The front left corner of a cargo deck needs a hand rail that also keeps bags from sliding off.

- Datum: the centre of the rear foot plate's top face. All foot plates are level.
- The front foot is centred 282 mm inboard and 805 mm forward.
- A support comes up 477 mm forward, in line with the rear foot, and meets the rail from below.
- The frame's outer edge is 20 mm outboard; the rail must not pass it. From 735 mm forward the deck's corner is cut off at 45 degrees.
- The top should be 150 to 250 mm above the foot plates, and easy to grip in gloves.
- Load: a 1 kN pull in any direction, at any point.
- Rain, mud and knocks from cargo. 150 a year.

A continuous round tube gives a hand hold with no ends to catch on. It is 38 x 2.5 mm in S235, which bends cold and welds to the foot plates.

Its axis runs 184 mm above the feet. From the rear leg it goes straight forward for 625 mm, cuts across the corner, and comes down to the front foot in a leg that leans 22 degrees. It stays 1 mm inside the frame's edge. There are three bends, all with a 76 mm centre-line radius, twice the diameter, so one tool makes them all.

If one leg took the whole 1 kN sideways, its foot would see 184 N m / 2,320 mm3 = 79 MPa, a third of the yield strength. Between support and rear leg, the 477 mm span sees about 51 MPa.

The legs are bent 12 mm long and then milled level, as bending leaves their lengths too uneven to sit on the foot plates.

The part in CadQuery (millimetres):

```python
"""Left rail.

The origin lies on the vehicle's centre plane, level with the top faces of the foot plates; the centre of the rear foot is at (690, -400, 0).
x points outboard, y to the rear and z up.
"""

import cadquery as cq

DECK_Z = 870
DECK_HALF = 710
BEAM = 40
BEAM_X = DECK_HALF - BEAM / 2
FRONT_MEMBER_Y = -1205
TUBE_D, TUBE_WALL, TUBE_R = 38, 2.5, 76
FOOT = (110, 50, 6)
FOOT_TOP = DECK_Z + FOOT[2]
RAIL_Z = 1060
RAIL_REAR_Y = -400
RAIL_CORNER_Y = -1025
RAIL_INNER = (408, -1130)
TRIM = 12  # the legs are bent long and milled level


def untrimmed(corners):
    path = [cq.Vector(*p) - cq.Vector(0, 0, FOOT_TOP) for p in corners]
    longer = lambda end, before: end + (end - before).normalized() * TRIM
    return [longer(path[0], path[1]), *path[1:-1], longer(path[-1], path[-2])]


path = untrimmed([
    (BEAM_X, RAIL_REAR_Y, FOOT_TOP),
    (BEAM_X, RAIL_REAR_Y, RAIL_Z),
    (BEAM_X, RAIL_CORNER_Y, RAIL_Z),
    (*RAIL_INNER, RAIL_Z),
    (RAIL_INNER[0], FRONT_MEMBER_Y, FOOT_TOP),
])
line = cq.Wire.makePolygon(path).fillet(TUBE_R)

tube = (
    cq.Workplane("XY", origin=path[0].toTuple())
    .circle(TUBE_D / 2)
    .circle(TUBE_D / 2 - TUBE_WALL)
    .sweep(line)
)

# everything below the foot plates' top faces
below = (
    cq.Workplane("XY", origin=(BEAM_X, (RAIL_REAR_Y + FRONT_MEMBER_Y) / 2, 0))
    .rect(1000, 1000)
    .extrude(-TUBE_D)
)

result = tube.cut(below)
```
